Close the open end of a bearing eye on a robot's levelling rod, so that grease stays in and cardboard dust stays out. The eye's end face is about 80 mm across, with a 58 mm bore and six M5 threads, 13 mm deep, on a 68 mm circle. Inside, a 47 mm lock nut ends 1.3 mm below the face, and the pin's 30 mm end stands 0.7 mm proud of it; both can turn against the closure and mustn't touch it. It has to come off for service, and no screw head should stick out where cables swing past. It takes knocks but no working load. Four per robot, 1,200 a year.

I turn it from 6061 bar: a round part with no working load, light on a moving rod, and too few a year to pay for a die.

The disc is 82 mm across, just over the eye's face, and 10 mm thick so that the M5 heads sink fully into 5.5 mm counterbores. Below each head 4.5 mm of metal remains, and an M5 × 16 screw reaches 11.5 mm into the 13 mm thread. A 4 mm spigot of 57.85 mm centres it in the 58 mm bore.

Inside, a 50 mm recess clears the nut by 1.5 mm all round. It goes 3 mm above the eye's face, which leaves 2.3 mm over the pin's end and a 7 mm floor against knocks. The joint is bedded in a film of flange sealant, so it needs no groove for a ring.

The part in FreeCAD (millimetres):

```python
"""Rod cap."""

import math
import FreeCAD as App
import Part
from FreeCAD import Vector

COUNTERBORE_BREAK = 0.3
CLEARANCE = {3: 3.4, 4: 4.5, 5: 5.5, 6: 6.6, 8: 9, 10: 11, 12: 13.5, 16: 17.5, 20: 22}
COUNTERBORE = {4: 8, 5: 10, 6: 11, 8: 15}


def polar(r, angle):
    return r * math.cos(math.radians(angle)), r * math.sin(math.radians(angle))


OUTSIDE = 55
WELL = 58  # the bore round the nut, which lets its socket in
CAP = (82, 5, 68, 6)  # outside, screw, circle, count
CAP_T = 10


def spun(profile):
    """A solid of revolution from points (r, z)."""
    points = [Vector(r, 0, z) for r, z in profile]
    face = Part.Face(Part.makePolygon(points + points[:1]))
    return face.revolve(Vector(0, 0, 0), Vector(0, 0, 1), 360)


EDGE = 0.8

outside, size, circle, count = CAP
rim_r = outside / 2
spigot_r = (WELL - 0.15) / 2
bore_r = (OUTSIDE - 5) / 2

body = spun([
    (0, 3), (bore_r, 3), (bore_r, -4 + EDGE), (bore_r + EDGE, -4),
    (spigot_r - EDGE, -4), (spigot_r, -4 + EDGE), (spigot_r, 0),
    (rim_r - EDGE, 0), (rim_r, EDGE), (rim_r, CAP_T - EDGE), (rim_r - EDGE, CAP_T),
    (0, CAP_T),
])

# screw holes
r = CLEARANCE[size] / 2
depth = CAP_T + 1
wide, deep = COUNTERBORE[size], size + 0.5
hole = spun([
    (0, -depth - 0.6 * r), (r, -depth), (r, -deep), (wide / 2, -deep),
    (wide / 2, -COUNTERBORE_BREAK), (wide / 2 + COUNTERBORE_BREAK, 0), (0, 0),
])
# evenly spaced, half a pitch off the X axis
angles = [360 * (k + 0.5) / count for k in range(count)]
holes = [hole.translated(Vector(*polar(circle / 2, a), CAP_T)) for a in angles]

result = body.cut(holes)
Part.show(result)
```
